The neck is the upright that links the drone's airframe to its camera frame at the roll joint. 150 a year.

Datum: the roll axis, and the rear face of the belt pulley that bolts to your part's front. An 8 mm shaft on the axis must turn with the neck; its flat runs from 5 to 11 mm behind the datum. The pulley's four M3 screws are at radius 12.5 mm, on the diagonals. The next bearing starts 17 mm behind the datum face. A flange sits 65.9 mm above the axis, with four M3 screws at ±10 mm sideways and 4 mm either side of a line 8 mm behind the datum.

On the left, a sprung 6 mm bolt, 5.92 mm across in fact and with a 1 mm bevel on its nose, points at the axis, 9 mm behind the datum. Its case starts at radius 31 mm, and it shoots out 5.7 mm. It must lock the joint at 0° against 14 N m, and ride on the neck anywhere within ±30°. The drive's peak is 6 N m. A hard landing presses down with 1 kN, 33 mm ahead of the flange's middle.

Threads on three sides and a locking hole call for one solid piece, so I mill it from aluminium. At 16 mm thick it leaves 1 mm to the bearing.

The left side grows into a sector of 30 mm radius, 1 mm short of the bolt's case. At 30° of roll the 6 mm bolt covers another 5.7°, so the sector reaches 38° each way and the bolt never drops off its end. The hole is 6.5 mm deep with a small countersink to help the bolt in. Locking 14 N m puts 500 N on its wall, about 26 MPa where the bolt bears.

The upright is 32 mm wide. An 18 × 26 mm window lightens it and leaves two 7 mm legs, which a hard landing loads to about 60 MPa. The flange's screw holes go 11.5 mm deep and end well above the window. A set screw from the right bears on the shaft's flat, and the drive's 6 N m loads each pulley screw with only 120 N.

The part in build123d (millimetres):

```python
"""Neck. The roll axis is Z; Y points up to the flange, and the lock's sector to -X. Z = 0 is the rear face, and Z points forward to the brief's datum at Z = 16."""

import math
from build123d import *

DECK_T = 1.9
BATTERY_DECK_T = 2.66
M3 = 3
ARM_Z = 320  # tube centres above the floor
CLAMP_H = 10.5
DECK_Z = CLAMP_H + DECK_T
ISOLATOR_H = 15
HANG_H = 30
TRAY_DECK_Z = ARM_Z - DECK_Z - ISOLATOR_H - HANG_H - BATTERY_DECK_T
ROLL_Z = 189
BEAM_GAP = 40
NECK_W, NECK_T, NECK_SCREWS, NECK_WINDOW, NECK_THREAD = 32, 16, (10, 4), (18, 26, 34), 10  # depth
FLANGE_T = 5
NECK_H = TRAY_DECK_Z - FLANGE_T - ROLL_Z
SHAFT_D = 8
HOUSING_T = 4.5
ROLL_WEB = 4
PULLEY_SCREW_R = 12.5
SLEEVE_L = 10
LOCK_R = 30
LOCK_ARC = 38
LOCK_BODY = (36, 16)
LOCK_FOOT = (30, 34, 4.5)
BOLT_D = 6
BOLT_STROKE = 6
BOLT_LEAD_IN = 1
BEARING_Y = BEAM_GAP / 2 - HOUSING_T  # inner faces of the roll bearings
NECK_Y = SLEEVE_L + ROLL_WEB - BEARING_Y + NECK_T / 2


def polar(radius, angle, across=0, origin=(0, 0)):
    """The point radius along a line at that angle, and across to its left."""
    c, s = math.cos(math.radians(angle)), math.sin(math.radians(angle))
    return (origin[0] + radius * c - across * s, origin[1] + radius * s + across * c)


SQUARE = (0, 90, 180, 270)
PULLEY_SCREWS = [polar(PULLEY_SCREW_R, a + 45) for a in SQUARE]
NECK_HOLES = [(i * NECK_SCREWS[0], j * NECK_SCREWS[1]) for i in (-1, 1) for j in (-1, 1)]
LOCK_Y = BEAM_GAP / 2 - LOCK_FOOT[2] - LOCK_BODY[1] / 2  # the bolt's axis, behind the middle between the two bearings, which is 1.5 mm behind the brief's datum
BOLT_MOUTH = Plane((-LOCK_R, 0, NECK_Y + NECK_T / 2 - LOCK_Y), z_dir=(-1, 0, 0))
BOLT_DEPTH = BOLT_STROKE + 0.5
NECK_SET_SCREW = Plane((NECK_W / 2, 0, NECK_T / 2), z_dir=(1, 0, 0))

reach = LOCK_R * math.sin(math.radians(LOCK_ARC))
with BuildPart() as neck:
    with BuildSketch() as outline:
        Circle(LOCK_R)
        Polygon((0, -NECK_W / 2), (0, reach), (-LOCK_R - 1, reach), (-LOCK_R - 1, -reach), (-NECK_W / 2, -reach), align=None, mode=Mode.INTERSECT)
        Circle(NECK_W / 2)
        Rectangle(NECK_W, NECK_H, align=(Align.CENTER, Align.MIN))
        fillet(outline.vertices().filter_by(lambda v: abs(v.X + NECK_W / 2) < 0.01 and abs(v.Y - reach) < 0.01), 5.5)
        with Locations((0, NECK_WINDOW[2])):
            RectangleRounded(*NECK_WINDOW[:2], 5, mode=Mode.SUBTRACT)
    extrude(amount=NECK_T)
    Hole(SHAFT_D / 2 + 0.01)
    with Locations(*PULLEY_SCREWS):
        Hole(M3 / 2)
    with Locations(Plane((0, NECK_H, NECK_T / 2), x_dir=(1, 0, 0), z_dir=(0, 1, 0))):
        with Locations(*NECK_HOLES):
            Hole(M3 / 2, NECK_THREAD + 1.5)
    with Locations(NECK_SET_SCREW):
        Hole(M3 / 2, NECK_W / 2)
    with Locations(BOLT_MOUTH):
        CounterSinkHole(BOLT_D / 2, BOLT_D / 2 + BOLT_LEAD_IN / 2, BOLT_DEPTH, 90)

result = neck.part
```
